A row of 28 lithium-ion cells is held between two end plates tied by steel straps. Cells swell with age and charge and shrink in the cold, while the straps hardly give. This part lies at each end of the row and keeps the force within bounds.
- It bears on a flat plastic frame on the cells' side and on a flat shim on the plate's side.
- Gap between the two when fitted: 5.4 mm, set by choosing the shim.
- Force when fitted: 2 kN, spread evenly.
- Force at -30 °C: about 1.5 kN at least. With swollen cells: about 3.5 kN at most.
- Room: 124 mm between the straps and 68 mm in height, from 3 mm below the cells' base to their lids.
- It must stay in place while the row is stacked.
- Quantity: 800,000 a year.

What matters here is a spring that is flat, wide and only 5.4 mm high. Microcellular urethane foam does this: its cells take up the squeeze, so it bulges little toward the straps.

The pad covers 122 x 67 mm, nearly all of the room, because a cell's flat side wants even pressure. The 2 kN then need 2,000 / (122 x 67) = 0.245 MPa, which the foam gives when squeezed by a third. That makes it 8 mm thick when free.

The thickness also softens the change in force. If the row grows by 1 mm, its two pads share it, and each is strained by only 0.5 / 8 = 6 % more. I estimate 1.5 kN at -30 °C and 3.5 kN with swollen cells; both are still to be tested.

It is a plain rectangle with 2 mm corners, cut from self-adhesive sheet by a steel-rule die. The adhesive holds it to the shim during stacking.

The model, in build123d:

```python
"""Pressure pad. Microcellular urethane, drawn free and lying flat: y is the height above the cells' base, z the thickness. Squeezed by a third it bears with 0.245 MPa, which is the row's 2 kN, and follows the cells as they swell or cool."""

import math
from itertools import pairwise
from build123d import *

WALL = 2
CELL_H = 65
FRAME_HALF = 62
PRESSURE_FACE = (1 - FRAME_HALF, FRAME_HALF - 1, -WALL, CELL_H, 2)
PRESSURE_PAD_T = 8


def spans(points):
    """The straights and arcs of a closed outline of corners (u, v) or (u, v, radius): control points and weights."""
    corners = []
    for before, here, after in zip([points[-1], *points], points, [*points[1:], points[0]]):
        p = Vector(here[:2])
        a, b = (Vector(before[:2]) - p).normalized(), (Vector(after[:2]) - p).normalized()
        half = math.radians(a.get_angle(b)) / 2
        back = here[2] / math.tan(half) if len(here) > 2 else 0
        corners.append(([p + a * back, p, p + b * back], [1, math.sin(half), 1], back))
    out = []
    for (arc, weights, back), (following, _, _) in pairwise([*corners, corners[0]]):
        out += [(arc, weights)] * bool(back) + [([arc[2], following[0]], [1, 1])]
    return out


def curve(controls, plane=Plane.XY):
    p = [plane.from_local_coords(c) for c in controls]
    return Edge.make_line(*p) if len(p) == 2 else Edge.make_tangent_arc(p[0], p[1] - p[0], p[2])


def clockwise(points):
    return sum(a[0] * b[1] - a[1] * b[0] for a, b in pairwise([*points, points[0]])) < 0


def outline(points, plane=Plane.XY):
    """A sketch through corners (u, v) or (u, v, radius), facing as its plane does."""
    return Face(Wire([curve(controls, plane) for controls, _ in spans(points[::-1] if clockwise(points) else points)]))


def box(u0, u1, v0, v1, radius=0):
    return [(u, v, radius) if radius else (u, v) for u, v in ((u0, v0), (u1, v0), (u1, v1), (u0, v1))]


with BuildPart() as cushion:
    extrude(outline(box(*PRESSURE_FACE)), PRESSURE_PAD_T)

result = cushion.part
```
